- An insulating bed that carries two three-pole breakers, 1.25 kg each, and parts their phases at 480 V.
- Datum: row's middle, on the breakers' backs; x right, y up. Rows repeat every 95.25 mm.
- Two supports, 3 mm behind the datum, have M5 threads at x ±201.
- Copper straps pass through from behind: one 100 x 19 mm at the middle; one at x -56.5 to -12, y 16.6 to 40.6; and its half-turn twin.
- Line screws' tips reach 0.9 mm behind the datum at x ±41, y ±25.4.
- Breakers slide 5 mm toward the middle to engage, and lift out after sliding back. Each pole, at 25.4 mm pitch, offers a 3 mm ledge outside x ±172.9, in a notch 11 mm wide and 6 high.
- Grooves between their poles, 4.2 wide and 29 deep, run from x ±55 to ±76.
- Surface path between phases: 50.8 mm.
- 11,000 a year.

The straps of two phases pass only 7.1 mm apart, so the bed needs fins between them. In front they rise 28 mm, which makes 56 mm of surface up and down. Behind, 24 mm is enough: 48 mm on the faces, and about 52 with the tip and the strips of bed. The fins are 150 mm long, so they run 20 mm into the breakers' grooves. Two more, at y ±44, part this row from the next.

Six hooks hold the breakers' outer ends. Each lip is 4 mm long and reaches over a ledge, with a gap of 3.1 mm, so a breaker comes off from the front without touching the bed's screws.

Beds, fins and hooks in one piece at 11,000 a year call for injection moulding, in flame-retardant polycarbonate. An opening under each lip lets a blade of the mould form the hook's underside, so no slides are needed. Fins are 2.4 mm thick at the root and taper 1° a side for release.

The part in FreeCAD (millimetres):

```python
"""Barrier. A twin row's bed, with a hook for each pole."""

import math
import FreeCAD as App
import Part
from FreeCAD import Vector

STEP = 31.75  # the 1.25 in grid of rails, bars and plates
CLEAR_5 = 5.5
RUNNING = 0.1
DRAFT = 1
SHUT_OFF = 3
POLE = 25.4
THREE = (-POLE, 0, POLE)
STRAP_T = 5
OUTER_STRAP_W, OUTER_STRAP_X = 24, (122, 54, 12)  # foot's end, riser, pad's end
CENTRE_STRAP_W = 19
LINK_L = 100
LINE_SCREW_X = 41
BARRIER, BARRIER_SCREW_X = (420, 92, 3), 201
FIN_L, FIN_T, FIN_FRONT, FIN_BACK, FIN_ROOT, OUTER_FIN = 150, 2.4, 28, 24, 0.7, 44  # over 50.8 of surface between the phases, UL 891
HOOK_X, HOOK_W, HOOK_T, HOOK_LIP, HOOK_GAP, HOOK_ROOT = 170, 10, 2.5, 4, 3.1, 0.5
SIDES = (-1, 1)


def pierce(spots, d, reach=8):
    """Cutters for round holes, to this reach on both sides of z = 0."""
    return [Part.makeCylinder(d / 2, 2 * reach, Vector(x, y, -reach)) for x, y in spots]


def rounded(centre, length, width, r):
    """A rectangular wire with corners of radius r."""
    a, b = length / 2 - r, width / 2 - r
    corners = ((a, b), (-a, b), (-a, -b), (a, -b))
    arcs = [Part.makeCircle(r, centre + Vector(x, y, 0), Vector(0, 0, 1), 90 * i, 90 * i + 90) for i, (x, y) in enumerate(corners)]
    edges = []
    for i, arc in enumerate(arcs):
        following = arcs[(i + 1) % 4]
        edges += [arc, Part.makeLine(arc.Vertexes[-1].Point, following.Vertexes[0].Point)]
    return Part.Wire(edges)


def window(spots, size, r, reach=8):
    """Cutters for rectangular openings with corners of radius r."""
    return [Part.Face(rounded(Vector(x, y, -reach), size[0], size[1], r)).extrude(Vector(0, 0, 2 * reach)) for x, y in spots]


def block(xs, width, zs, ys=(0,), draft=0):
    """Blocks between two x, centred on each y, which narrow by the draft from the first z to the second."""
    a, b = abs(xs[1] - xs[0]) / 2, width / 2
    height = abs(zs[1] - zs[0])
    inset = height * math.tan(math.radians(draft))
    wedge = Part.makeWedge(-a, 0, -b, -b + inset, -a + inset, a, height, b, b - inset, a - inset)
    wedge = wedge.rotated(Vector(0, 0, 0), Vector(1, 0, 0), 90 if zs[1] > zs[0] else -90)
    return [wedge.translated(Vector((xs[0] + xs[1]) / 2, y, zs[0])) for y in ys]


def about(middle, length):
    return middle - length / 2, middle + length / 2


def mirrored(xs, ys):
    return [(s * x, y) for s in SIDES for x in xs for y in ys]


def diagonal(spot):
    return [(-spot[0], spot[1]), (spot[0], -spot[1])]


def hook_gaps():
    """The room under each hook's lip."""
    gaps = []
    for s in SIDES:
        for y in THREE:
            gap = block((s * (HOOK_X + HOOK_T), s * (HOOK_X + HOOK_T + HOOK_LIP + 1)), HOOK_W + 2, (0, HOOK_GAP), (y,), SHUT_OFF)[0]
            top = [e for e in gap.Edges if abs(e.CenterOfMass.z - HOOK_GAP) < 0.01 and abs(e.CenterOfMass.y - y) < 0.01]
            gaps.append(gap.makeFillet(HOOK_ROOT, top))
    return gaps


def finned_bed(size, pole, fin_l, inner_fin_l, fin_front, outer_fin):
    """A bed for two breakers (z = 0), with fins between the phases on both sides."""
    length, width, t = size
    inset = t * math.tan(math.radians(DRAFT))
    front = rounded(Vector(0, 0, 0), length, width, 2)
    back = rounded(Vector(0, 0, -t), length - 2 * inset, width - 2 * inset, 2 - inset)
    bed = Part.makeLoft([front, back], True, True)
    fins = block(about(0, inner_fin_l), FIN_T, (0, fin_front), about(0, pole), DRAFT)
    fins += block(about(0, fin_l), FIN_T, (0, fin_front), (-outer_fin, outer_fin), DRAFT)
    fins += block(about(0, fin_l), FIN_T, (-t, -t - FIN_BACK), about(0, pole), DRAFT)
    bed = bed.multiFuse(fins).removeSplitter()
    roots = []
    for face in sorted(bed.Faces, key=lambda f: f.Area)[-2:]:
        for wire in face.Wires:
            if not wire.isSame(face.OuterWire):
                roots += wire.Edges
    return bed.makeFillet(FIN_ROOT, roots)


def strap_windows(centre, outer_xs, outer_y, outer_w, t):
    """Cutters for the openings that let a bed down over the centre strap and both outer straps."""
    _, riser, pad = outer_xs
    return window([(0, 0)], (centre[0] + 2, centre[1] + 1.4), 1) + window(
        diagonal(((riser + t / 2 + pad) / 2, outer_y)), (riser + t / 2 - pad + 2, outer_w + 1.4), 1)


barrier = finned_bed(BARRIER, POLE, FIN_L, FIN_L, FIN_FRONT, OUTER_FIN)
openings = strap_windows((LINK_L, CENTRE_STRAP_W), OUTER_STRAP_X, (STEP + POLE) / 2, OUTER_STRAP_W, STRAP_T)
openings += window(mirrored([HOOK_X + HOOK_T + (HOOK_LIP + 1) / 2], THREE), (HOOK_LIP + 1, HOOK_W + 2), FIN_ROOT)
openings += pierce(mirrored([BARRIER_SCREW_X], [0]) + diagonal((-LINE_SCREW_X, POLE)), CLEAR_5)
barrier = barrier.cut(openings)

hooks = []
for s in SIDES:
    hooks += block((s * HOOK_X, s * (HOOK_X + HOOK_T + HOOK_LIP)), HOOK_W, (0, HOOK_GAP + HOOK_T), THREE, DRAFT)
hooks = [hook.cut(gap) for hook, gap in zip(hooks, hook_gaps())]
barrier = barrier.multiFuse(hooks).removeSplitter()
hook_roots = [e for e in barrier.Edges if math.hypot(abs(e.CenterOfMass.x) - HOOK_X, e.CenterOfMass.z) < RUNNING]
barrier = barrier.makeFillet(FIN_ROOT, hook_roots)

result = barrier
Part.show(result)
```
